Inside a robot's elbow, a plate carries the forearm's roll motor and closes a greased gear chamber. Datum: the roll axis; x and y in the plate's plane, mm.

- It slides into a recess from x -40 to 47 and y -44 to 82; corner radii 34.5 at the low-y end, 20 at the other.
- Motor: 60 frame, pilot 50, four M5 on a 70 circle, centred at (7.8, 49.4), with an O-ring of 1 mm cord round the pilot. Its pinion meshes with a gear on the datum axis, 50 mm apart; tooth force 74 N.
- Shaft seal 20 × 32 × 7 on the datum axis.
- Six M6 screws come from the chamber side: (39, 0), (±27.6, -27.6), (-27.6, 27.6), (40, 56), (-26, 62).
- Dowels of 4 at (-34.5, 0) and (0, -36).
- A cable bracket on two M4 at (±12, -35).
- Paper gasket on the chamber side.
- 600 a year.

With 74 N at the teeth, strength hardly matters; the seal sets the thickness. Its 7 mm seat and a 1 mm shoulder behind it make 8 mm, which also gives the M6 threads more than one diameter of hold.

The outline is 86 × 125 mm, half a millimetre inside the recess all round. I laser-cut it from 10 mm mild steel plate and face 1 mm off each side, because a paper gasket needs a flat seat.

What counts is the 50 mm between gear and pinion. Seal seat, motor pilot and both dowel holes are therefore bored in one set-up. The second dowel hole takes a diamond pin, so the two pins cannot fight over their spacing. A recess 0.8 mm deep round the pilot squeezes the motor's O-ring. All screw holes are tapped through, so no nuts are needed in the closed elbow. The motor's M5 hole at (-16.9, 24.6) opens half into the gear chamber's 60 mm bore, outside the O-ring, and grease could creep out along its thread; all the screws are therefore set in medium threadlocker, which seals them. The plate is blackened.

CAD program (FreeCAD, mm):

```python
"""J4 motor plate."""

import FreeCAD as App
import Part
from FreeCAD import Vector
from math import cos, radians, sin, tan


def polar(r, angle, at=(0, 0)):
    return (at[0] + r * cos(radians(angle)), at[1] + r * sin(radians(angle)))


def ring(pcd, count, first=0.0, at=(0, 0)):
    return [polar(pcd / 2, first + 360 * k / count, at) for k in range(count)]


DRILL_POINT = 140  # degrees
DOWEL, DOWEL_DEPTH = 4, 5  # locating pins: diameter, and depth of a blind hole
THIN_RING_DEPTH = 0.8
J4_MOTOR_PILOT, J4_MOTOR_PCD, J4_MOTOR_SCREW = 50, 70, 5
J4_MODULE, J4_GEAR_TEETH, J4_PINION_TEETH = 1, 55, 45
J4_MOTOR_ANGLE = 81
J4_MOTOR_OFFSET = polar(J4_MODULE * (J4_GEAR_TEETH + J4_PINION_TEETH) / 2, J4_MOTOR_ANGLE)
ROOM_NEAR_R = 35.5
J4_PLATE_THICKNESS = 8
J4_PLATE_SCREWS = [polar(39, angle) for angle in (0, 135, 225, 315)]
J4_PLATE_DOWELS, J4_CHAMBER_SCREWS = [(-34.5, 0), (0, -36)], [(40, 56), (-26, 62)]  # two more screws flank the pinion


def bore(d, top, floor, at=(0, 0)):
    """A round cutter between two levels."""
    return Part.makeCylinder(d / 2, top - floor, Vector(at[0], at[1], floor))


def seat(d, top, floor, at=(0, 0), lead=0.5):
    """A round machined recess, cut from top to floor. lead: chamfer of a seat that fits (H7)."""
    return [
        bore(d, top - lead, floor, at),
        Part.makeCone(d / 2, d / 2 + lead, lead, Vector(at[0], at[1], top - lead)),
    ]


def blind_ream(d, top, depth, at):
    """A reamed blind hole, with the drilled pilot and its point below."""
    pilot = d - 0.2
    floor = top - depth
    end = floor - 1
    point = pilot / 2 / tan(radians(DRILL_POINT / 2))
    return [
        bore(d, top, floor, at),
        bore(pilot, floor, end, at),
        Part.makeCone(0, pilot / 2, point, Vector(at[0], at[1], end - point)),
    ]


def shield(lo, hi, upper_r, lower_r, thickness):
    """A rectangular plate whose upper and lower corners have different radii."""
    body = Part.makeBox(hi[0] - lo[0], hi[1] - lo[1], thickness, Vector(lo[0], lo[1], 0))
    for y, r in ((lo[1], lower_r), (hi[1], upper_r)):
        corners = [e for e in body.Edges
                   if e.BoundBox.ZLength > thickness / 2 and abs(e.CenterOfMass.y - y) < 0.001]
        body = body.makeFillet(r, corners)
    return body


J4_PLATE_OUTLINE = ((-39.5, -43.5), (46.5, 81.5), 20, ROOM_NEAR_R - 1.5)
PLUG_BRACKET_SCREWS = [(-12, -35), (12, -35)]

cuts = []
# motor O-ring recess
cuts.append(bore(J4_MOTOR_PILOT + 2.8, THIN_RING_DEPTH, 0, J4_MOTOR_OFFSET))
# seal seat
cuts += seat(32, J4_PLATE_THICKNESS, 1)
# tube bore
cuts.append(bore(28, 1, 0))
# motor pilot
cuts += seat(J4_MOTOR_PILOT, J4_PLATE_THICKNESS, 0, J4_MOTOR_OFFSET)
# motor threads
cuts += [bore(J4_MOTOR_SCREW, J4_PLATE_THICKNESS, 0, at) for at in ring(J4_MOTOR_PCD, 4, 45, J4_MOTOR_OFFSET)]
# fixing threads
cuts += [bore(6, J4_PLATE_THICKNESS, 0, at) for at in J4_PLATE_SCREWS + J4_CHAMBER_SCREWS]
# bracket threads
cuts += [bore(4, J4_PLATE_THICKNESS, 0, at) for at in PLUG_BRACKET_SCREWS]
# dowel hole
cuts.append(bore(DOWEL, J4_PLATE_THICKNESS, 0, J4_PLATE_DOWELS[0]))
# diamond pin hole
cuts += blind_ream(DOWEL, J4_PLATE_THICKNESS, DOWEL_DEPTH, J4_PLATE_DOWELS[1])

plate = shield(*J4_PLATE_OUTLINE, J4_PLATE_THICKNESS)
for cutter in cuts:
    plate = plate.cut(cutter)

result = plate.removeSplitter()
Part.show(result)
```
